- Joins an open ring rail to the plate on a robot arm's wrist. Datum: the ring's centre, x toward the plate.
- Rail: starts at 0° and runs anticlockwise. Its inner face is at radius 126 mm, 30 mm tall, with M5 threads at 4.5° and 17.5° (8 mm above and below the middle) and Ø4 dowels at 8° and 14°.
- Plate: face at x = 134, from y = 0 to −68. M5 threads at y = −26 and −42, 8 mm above and below; Ø4 dowels at y = −14 and −52.
- Carriage rollers pass 17 mm above and below the middle plane.
- A 200 mm trunk enters between this part and the rail's far end, whose inner corner is at (−89, −99).
- Load: 14 N·m about the upright axis, and 16 N·m that tilts the ring: 9 from the trunk's push, and 7 from the ring tool's own weight (3.3 kg, about 0.21 m out).
- 20 a year.

Both faces look toward the inside of the ring, and the rollers pass above and below the joint, so everything must lie on the inside and within 17 mm of the middle plane. I mill one block of 6061-T6, 30 mm tall, which leaves the rollers 2 mm.

One arm is an arc of 22° against the rail, the other a straight leg of 64 mm on the plate. Both are 16 mm thick. A notch between them clears the rail's end. At that neck about 15 mm remains, and 14 N·m gives 13 MPa; the tilt adds 10 MPa of shear at most, if all of it twists the neck. 6061-T6 bears both easily.

The leg's inner face steps back from x = 110 to 118. That leaves about 211 mm to the rail's far corner, so the trunk passes.

Four countersunk M5 screws hold each face, sunk 0.5 mm so that no head scrapes the bark. Two dowels on each side take the shear. Those in the rail stand 6° apart, so the foot can't slide over them: they are driven through it into the rail while its screws are still loose, and stay there. Tightened first, the countersunk heads could hold the foot a little to one side, and the dowels have only 0.02 mm of play in it. Rail and foot come off the plate as one, and the plate's two parallel dowels put them back in the same place.

The brief puts the rail's end and the plate's edge both at y = 0, where they would touch, and a small error would keep the dowels from entering. I ask the plate's designer to take 0.5 mm off that edge, so that the plate begins at y = −0.5; its threads and dowels stay where they are. The foot suits this, since it lies on the plate only from y = −7.5 down.

The part in CadQuery (millimetres):

```python
"""Rail foot. It lies in the rail's body and on the tool plate; the notch between clears the rail's end."""

from math import cos, radians, sin
import cadquery as cq

CLEAR = {2: 2.4, 2.5: 2.9, 3: 3.4, 4: 4.5, 5: 5.5, 6: 6.6, 8: 9, 10: 11}
SUNK_HEAD = 2.24  # ISO 10642: head over thread
GAP = 0.5
RAIL_IN = 134
RAIL_BODY, BODY_HIGH = (126, 144.5), 30  # between the two ridges that the rollers grip
FOOT_IN, FOOT_ARC, FOOT_LONG, FOOT_CORNER = 110, 22, 64, 7
FOOT_FACE, FOOT_RAMP = 118, (6, 17)  # on the plate it steps back, and leaves the mouth 210 wide
FOOT_SCREWS_AT, FOOT_PINS_AT, FOOT_PIN = ((-42, -26), (4.5, 17.5)), ((-52, -14), (8, 14)), (4, 16)  # along the plate, and degrees along the rail
FOOT_ROWS = (-8, 8)
FOOT_SUNK = 0.5
DEPTH = RAIL_IN - FOOT_IN + GAP


def polar(r, angle, about=(0, 0)):
    return about[0] + r * cos(radians(angle)), about[1] + r * sin(radians(angle))


def countersunk(places, size, depth, sunk=0):
    """Clearance and seat for an ISO 10642 screw whose head lies this far under the face."""
    mouth = SUNK_HEAD * size / 2 + sunk + GAP
    return places.cskHole(CLEAR[size], 2 * mouth, 90, depth)


def on_plate(r):
    """Where the foot's screws and dowels go into the tool plate: x along the plate, y across it."""
    return cq.Workplane(cq.Plane(origin=(r, 0, 0), xDir=(0, 1, 0), normal=(-1, 0, 0)))


def on_rail(r, angle):
    """Where those go into the rail: x across the rail."""
    return cq.Workplane(cq.Plane(origin=(*polar(r, angle), 0), xDir=(0, 0, 1), normal=(*polar(-1, angle), 0)))


foot = (
    cq.Workplane("XY")
    .moveTo(*polar(FOOT_IN, FOOT_ARC))
    .threePointArc(polar(FOOT_IN, FOOT_ARC / 2), (FOOT_IN, 0))
    .lineTo(FOOT_IN, -FOOT_RAMP[0])
    .lineTo(FOOT_FACE, -FOOT_RAMP[1])
    .lineTo(FOOT_FACE, -FOOT_LONG)
    .lineTo(RAIL_IN, -FOOT_LONG)
    .lineTo(RAIL_IN, -FOOT_CORNER - GAP)
    .lineTo(RAIL_BODY[0], -FOOT_CORNER - GAP)
    .lineTo(RAIL_BODY[0], 0)
    .threePointArc(polar(RAIL_BODY[0], FOOT_ARC / 2), polar(RAIL_BODY[0], FOOT_ARC))
    .close()
    .extrude(BODY_HIGH / 2, both=True)
)
# the ramp's two corners, the foot's inner end and the notch
foot = (
    foot.edges("|Z")
    .edges(cq.selectors.BoxSelector((FOOT_IN - 1, -FOOT_LONG - 1, -1), (RAIL_BODY[0] + 1, -1, 1)))
    .fillet(FOOT_CORNER)
)

plate = on_plate(FOOT_FACE - GAP)
foot = countersunk(
    foot.copyWorkplane(plate).pushPoints([(y, z) for y in FOOT_SCREWS_AT[0] for z in FOOT_ROWS]),
    5, DEPTH, FOOT_SUNK,
)
foot = foot.copyWorkplane(plate).pushPoints([(y, 0) for y in FOOT_PINS_AT[0]]).hole(FOOT_PIN[0] + 0.02, DEPTH)

for angle in FOOT_SCREWS_AT[1]:
    foot = countersunk(
        foot.copyWorkplane(on_rail(FOOT_IN - GAP, angle)).pushPoints([(z, 0) for z in FOOT_ROWS]),
        5, DEPTH, FOOT_SUNK,
    )
for angle in FOOT_PINS_AT[1]:
    foot = foot.copyWorkplane(on_rail(FOOT_IN - GAP, angle)).pushPoints([(0, 0)]).hole(FOOT_PIN[0] + 0.02, DEPTH)

result = foot
```
